- Closes the motor end of a robot gear's output carrier; holds one main and three crank bearings.
- Levels from the gear's mid-plane, plus toward the motor; angles from crank 1, anticlockwise seen from the motor.
- Carrier: three posts end at 12.5. At radius 52: M12 clearance holes at 70°, 190°, 310°; 14 mm dowel holes at 50°, 170°, 290°. At radius 37.5: M6 threads at 55°, 172.5°, 295°.
- The M12 bolts clamp with 50 kN each; their heads must not stand proud.
- Main bearing: bore 130, 11.15 to 26, backed by a 1.5 mm spacer of 139 mm diameter, its bore chamfered 1.2 mm on the plate's side.
- Crank bearings: 35 mm outside, radius 42, every 120°, outer face at 25.25; 2.7 kN outward. Position within 0.018 of the carrier's seats.
- Input shaft: 38.3 mm inside the plate; 42 mm hub from 34.5.
- Tilt of 1,735 N m, turning round the plate, and 7,840 N thrust.
- Yearly need: 10,000.

The bolt heads and the rim settle the material. An M12 head bears from the chamfered hole's 13.8 mm out to 16.6 mm, so it presses 50 kN onto about 68 mm², or 740 MPa. C45, the steel chosen so far, bears only 630 to 700 MPa: the heads would sink in and the bolts lose clamping force. Before the plate is made, its steel must change to 42CrMo4, quenched and tempered to 1,000 MPa, which bears about 850 MPa. The rim behind the main bearing bends once a turn, so a forged blank suits it.

The plate is 19.5 mm thick, from 12.5 to 32. That sinks the M12 heads in 14 mm counterbores with 5.5 mm of steel beneath, and stays 2.5 mm short of the hub. The rim is 140 mm across and 4.5 mm thick. Its root has a 1 mm radius, since a sharp corner there would start a crack.

The crank seats are 34.97 mm, a press fit, because part of the load travels round the ring. A circlip groove 1.8 mm wide outside each bearing takes clips of several thicknesses, which set the bearing's preload. The seats are bored with the plate screwed to its carrier, so each pair lines up. The central bore is 40 mm.

The model, in build123d:

```python
"""End plate."""

from math import cos, hypot, radians, sin, tan
from build123d import *

EDGE = 0.3
LEAD_IN = 0.5
BORE_LEAD_IN = 0.6
SEAT_PRESS = 0.02
DRILL_POINT = 140
PIN_ZONE = 12.5  # level of the face that meets the carrier's posts
CRANK_COUNT, CRANK_R = 3, 42
POST_ANGLE = 180 / CRANK_COUNT
BORE_D = 40
PLATE_D, PLATE_FRONT = 140, 32
RIM_ROOT_R = 1  # under the plate's rim, which holds the front main bearing against the tilting moment
POST_HOLE_R, POST_HOLE_ANGLE = 52, 10  # through hole ahead of the post's middle, dowel behind it
DOWEL_D = 14
DOWEL_PRESS = 0.02
SCREW_R = 37.5
SCREW_OFFSETS = (-5, -7.5, -5)  # one out of step: the matched plate and carrier fit one way only
SCREW_HOLE_D, SCREW_CBORE_D, SCREW_CBORE_DEPTH = 6.6, 11, 9
THROUGH_D, THROUGH_CBORE_D, THROUGH_CBORE_DEPTH = 13, 19, 14  # for ISO 4762 M12
THROUGH_EDGE = 0.4  # clears the fillet under the bolt's head
MAIN_BORE = 130
INNER_BACK = 26
SPACER_T = 1.5
ECCENTRIC_TO = 12
WASHER_T = 1.5
CUP_D = 35
TAPER_W = 11.75
CUP_SEAT_D = CUP_D - 0.03  # P7, since part of the load goes round the cup with the eccentrics
CONE_BACK = ECCENTRIC_TO + WASHER_T
CUP_BACK = CONE_BACK + TAPER_W
BORE_CLIP_T, BORE_CLIP_GROOVE_D = 1.5, 37  # groove diameter to DIN 472 for 35
BORE_CLIP_GROOVE_W = 1.8  # takes the grades from 1.25 to 1.75 that set the crank preload
CRANK_ANGLES = [k * 360 / CRANK_COUNT for k in range(CRANK_COUNT)]
POST_ANGLES = [a + POST_ANGLE for a in CRANK_ANGLES]


def polar(radius, angle):
    return radius * cos(radians(angle)), radius * sin(radians(angle))


def circle_of(radius, count, start=0):
    return [polar(radius, start + k * 360 / count) for k in range(count)]


CRANK_SPOTS = circle_of(CRANK_R, CRANK_COUNT)
THROUGH_SPOTS = circle_of(POST_HOLE_R, CRANK_COUNT, POST_ANGLE + POST_HOLE_ANGLE)
DOWEL_SPOTS = circle_of(POST_HOLE_R, CRANK_COUNT, POST_ANGLE - POST_HOLE_ANGLE)
SCREW_SPOTS = [polar(SCREW_R, a + offset) for a, offset in zip(POST_ANGLES, SCREW_OFFSETS)]


def chamfered(corners):
    """The points of a closed outline; a corner with a third number is broken by that much."""
    points = []
    for before, corner, after in zip([corners[-1], *corners], corners, [*corners[1:], corners[0]]):
        if len(corner) == 2:
            points.append(corner)
            continue
        r, z, size = corner
        for other in (before, after):
            share = size / hypot(other[0] - r, other[1] - z)
            points.append((r + (other[0] - r) * share, z + (other[1] - z) * share))
    return points


def section(*corners):
    """Half section (radius, level) of a round piece."""
    with BuildSketch(Plane.XZ) as sketch:
        with BuildLine():
            Polyline(chamfered(corners), close=True)
        make_face()
    return sketch.sketch


def hole_tool(*steps, mouth, far_mouth=0, pointed=False):
    """The room of a hole down from z = 0: steps of (diameter, depth), chamfered mouths, a drill's point."""
    corners, top = [(0, 0), (steps[0][0] / 2 + mouth, 0)], mouth
    for diameter, depth in steps:
        corners += [(diameter / 2, -top), (diameter / 2, -depth)]
        top = depth
    radius = steps[-1][0] / 2
    if far_mouth:
        corners[-1:] = [(radius, far_mouth - top), (radius + far_mouth, -top)]
    with BuildPart(mode=Mode.PRIVATE) as tool:
        revolve(section(*corners, (0, -top - pointed * radius / tan(radians(DRILL_POINT / 2)))), Axis.Z)
    return tool.part


def on_face(spots, level, rear=False):
    return [Location((x, y, level), (180 * rear, 0, 0)) for x, y in spots]


def at_level(edges, level):
    return edges.filter_by(lambda edge: abs(edge.center().Z - level) < 1e-6)


def cup_seat(outer_face):
    """The room of a crank bearing and its circlip, which bears on the groove's outer wall."""
    wall = outer_face - CUP_BACK - BORE_CLIP_T
    return hole_tool((CUP_SEAT_D, wall), (BORE_CLIP_GROOVE_D, wall + BORE_CLIP_GROOVE_W), (CUP_SEAT_D, outer_face - PIN_ZONE),
                     mouth=LEAD_IN, far_mouth=LEAD_IN)


seat_r, rim, thickness = (MAIN_BORE + SEAT_PRESS) / 2, INNER_BACK + SPACER_T, PLATE_FRONT - PIN_ZONE
with BuildPart() as plate:
    revolve(section(
        (BORE_D / 2, PLATE_FRONT, BORE_LEAD_IN), (PLATE_D / 2, PLATE_FRONT, BORE_LEAD_IN), (PLATE_D / 2, rim, EDGE),
        (seat_r, rim), (seat_r, PIN_ZONE, LEAD_IN), (BORE_D / 2, PIN_ZONE, LEAD_IN)), Axis.Z)
    fillet(at_level(plate.edges(), rim).sort_by(SortBy.LENGTH)[0], RIM_ROOT_R)
    # Crank bearing seats, and three holes over each post
    with Locations(on_face(CRANK_SPOTS, PLATE_FRONT)):
        add(cup_seat(PLATE_FRONT), mode=Mode.SUBTRACT)
    with Locations(on_face(THROUGH_SPOTS, PLATE_FRONT)):
        add(hole_tool((THROUGH_CBORE_D, THROUGH_CBORE_DEPTH), (THROUGH_D, thickness), mouth=EDGE), mode=Mode.SUBTRACT)
    chamfer(at_level(plate.edges(), PLATE_FRONT - THROUGH_CBORE_DEPTH).group_by(SortBy.LENGTH)[0], THROUGH_EDGE)
    with Locations(on_face(DOWEL_SPOTS, PLATE_FRONT)):
        add(hole_tool((DOWEL_D - DOWEL_PRESS, thickness), mouth=LEAD_IN), mode=Mode.SUBTRACT)
    with Locations(on_face(SCREW_SPOTS, PLATE_FRONT)):
        add(hole_tool((SCREW_CBORE_D, SCREW_CBORE_DEPTH), (SCREW_HOLE_D, thickness), mouth=EDGE), mode=Mode.SUBTRACT)

result = plate.part
```
